By turning from 0 to 120°, this rotor sets how hard a hydraulic knee brakes: wide open at 0°, finely graded between about 45° and 115°, shut at 120°. It lives in an 8 mm bore whose ceiling is 11.7 mm above the rotor's lower face, the datum. Oil at up to 200 bar arrives through a 4 mm port in one side, centred 6.5 mm up, with a blind port of the same size opposite, and leaves through the top of the bore at 6 to 11 bar. From below, a tongue 1.9 mm wide, 1.8 mm high and 7.5 mm long turns it anticlockwise, seen from above; at 0° the tongue lies square to the line of the ports. The motor gives 0.01 Nm in normal running and 0.035 Nm stalled. Two per knee make 400 a year, for three million strides.

The motor is so weak that oil pressure must not press the rotor against anything. On one 4 mm port alone, 200 bar would push with 250 N, and friction would stall the drive. A ring groove 1.4 mm wide joins both ports, so the side forces cancel. A 4 mm through bore leaves both ends at the outlet's pressure.

A 3 mm cross hole makes two windows for free flow. From each window trails a slit 0.4 mm wide, about 0.7 mm deep where it starts and fading to nothing, so that braking rises smoothly as the rotor turns. A saw cuts it while the rotor turns off centre.

I turn the rotor from 420 stainless, harden it to 50 HRC against wear by fast oil, and grind it to 7.98 mm, which leaves 0.02 mm of play. The 2 mm slot underneath fits loosely on the tongue, so the rotor centres itself in its bore.

CAD program (OpenSCAD, mm):

```openscad
// Valve rotor, drawn at 0°: its lower face lies at z = 66, and the ports face it along x.

$fn = 96;
eps = 0.01;

BLOCK_LOW = 55;
VALVE_D = 8;
VALVE_TOP = 77.5;
PORT_D = 4;
VALVE_GLAND_T = 4;
RACE_T = 3.5;
DOG_LOW = BLOCK_LOW + VALVE_GLAND_T + RACE_T;
DOG_T = 3.5;
TONGUE_W = 1.9;
TONGUE_PLAY = 0.1;
ROTOR_R = 3.99;
ROTOR_LOW = DOG_LOW + DOG_T;
ROTOR_SLOT = TONGUE_W + TONGUE_PLAY;
BALANCE_Z = 70.1;
BALANCE_W = 1.4;
BALANCE_R = 3.2;
WINDOW_Z = 73.7;
WINDOW_D = 3;
ROTOR = [
    [0, ROTOR_LOW],
    [ROTOR_R, ROTOR_LOW],
    [ROTOR_R, BALANCE_Z],
    [BALANCE_R, BALANCE_Z],
    [BALANCE_R, BALANCE_Z + BALANCE_W],
    [ROTOR_R, BALANCE_Z + BALANCE_W],
    [ROTOR_R, VALVE_TOP - 0.4],
    [3.6, VALVE_TOP],
    [0, VALVE_TOP]
];
METER_Z = 72.8;
METER_W = 0.4;
METER_R = 3.12;
METER_THROW = 0.9;
METER_ARC = [-95, -10];
METER_SAW = 10;

function polar(r, a) = r * [cos(a), sin(a)];

// Points of an arc from angle a0 to a1, without the first and last `skip` points
function arc(c, r, a0, a1, skip = 0, n = 48) =
    [for (i = [skip : n - skip]) c + polar(r, a0 + (a1 - a0) * i / n)];

// The sweep of a round saw along the metering arc
module meter_slot() {
    a0 = METER_ARC[0];
    a1 = METER_ARC[1];
    c = polar(METER_THROW, a0);
    path_r = METER_R + METER_SAW / 2;
    polygon(concat(
        arc(c, METER_R, a0, a1),
        arc(c + polar(path_r, a1), METER_SAW / 2, a1 + 180, a1, skip = 1),
        arc(c, METER_R + METER_SAW, a1, a0),
        arc(c + polar(path_r, a0), METER_SAW / 2, a0, a0 - 180, skip = 1)
    ));
}

module rotor() {
    difference() {
        rotate_extrude() polygon(ROTOR);

        // Port
        translate([0, 0, ROTOR_LOW - 1])
            cylinder(d = PORT_D, h = VALVE_TOP - ROTOR_LOW + 2);

        // Windows
        translate([0, 0, WINDOW_Z])
            rotate([0, 90, 0])
                cylinder(d = WINDOW_D, h = VALVE_D + 2, center = true);

        // Metering slots
        for (turn = [0, 180])
            translate([0, 0, METER_Z])
                rotate(turn)
                    linear_extrude(METER_W) meter_slot();

        // Slot for the tongue
        translate([-ROTOR_SLOT / 2, -VALVE_D, ROTOR_LOW - eps])
            cube([ROTOR_SLOT, 2 * VALVE_D, ROTOR_SLOT + eps]);
    }
}

rotor();
```
